A desktop robot that is carried about by hand needs a part to keep its 95 g battery down in an open pocket, any way up and through bumps of 10 g. The battery is 68 mm long, 37 mm wide and 19 mm high; measured from the middle of its top face, two posts stand 23.5 mm away on either side across its width, with tops 1.3 mm higher and pilot holes for 2.5 mm tapping screws, and a foam pad 12 mm across and 2 mm thick goes between battery and part. There is 10 mm of free height above the posts, the room is dry, and 10,000 are needed a year.

The load is 0.095 kg × 9.81 × 10 = 9.3 N at the middle of a 47 mm span. A flat bar across the posts does the job. It presses the foam from 2 to 1.3 mm, which takes up the battery's play.

Moulded ABS suits the volume and can't short a damaged cell. The bar is 12 mm wide, 55 mm long and 2 mm thick, with 2.8 mm holes for the screws.

As a plain plate it would bend about 1.1 mm under the bump, nearly the whole foam gap. Two ribs, 1.2 mm wide and 3 mm high, cut that to about 0.2 mm, at 8 MPa. They run along the edges, clear of the screw heads, and point upward. The underside stays flat for the foam and for a simple flat mould parting.

The part in build123d (millimetres):

```python
"""Battery strap. The origin is the middle of its underside, 1.3 mm above the battery's top face; y runs across the battery's width."""

import math
from build123d import *

DRAFT = 0.6
SMALL, MEDIUM, LARGE = 2, 2.5, 2.9  # tapping screws
CLEAR = {SMALL: 2.2, MEDIUM: 2.8, LARGE: 3.2}
STRAP_PITCH, STRAP_W, STRAP_T = 47, 12, 2
CUT = Mode.SUBTRACT


def lean(root, tip):
    """What the draft takes off a side between two heights."""
    return abs(tip - root) * math.tan(math.radians(DRAFT))


def blade(x0, x1, y0, y1, root, tip, mode=Mode.ADD):
    """A rib, wall or pocket at each current location: these sizes at its tip, growing toward its root."""
    grow, w, d = lean(root, tip), x1 - x0, y1 - y0
    low, high = (grow, 0) if tip > root else (0, grow)
    plane = Plane((x0 - low, y1 + low, min(root, tip)), (1, 0, 0), (0, -1, 0))
    add(Solid.make_wedge(w + 2 * low, abs(tip - root), d + 2 * low, low - high, low - high, w + low + high, d + low + high, plane), mode=mode)


with BuildPart() as strap:
    with BuildSketch():
        RectangleRounded(STRAP_W, STRAP_PITCH + 8, 3)
        with GridLocations(0, STRAP_PITCH, 1, 2):
            Circle(CLEAR[MEDIUM] / 2, mode=CUT)
    extrude(amount=STRAP_T)
    with GridLocations(STRAP_W - 3, 0, 2, 1):
        blade(-0.6, 0.6, -STRAP_PITCH / 2, STRAP_PITCH / 2, STRAP_T, STRAP_T + 3)

result = strap.part
```
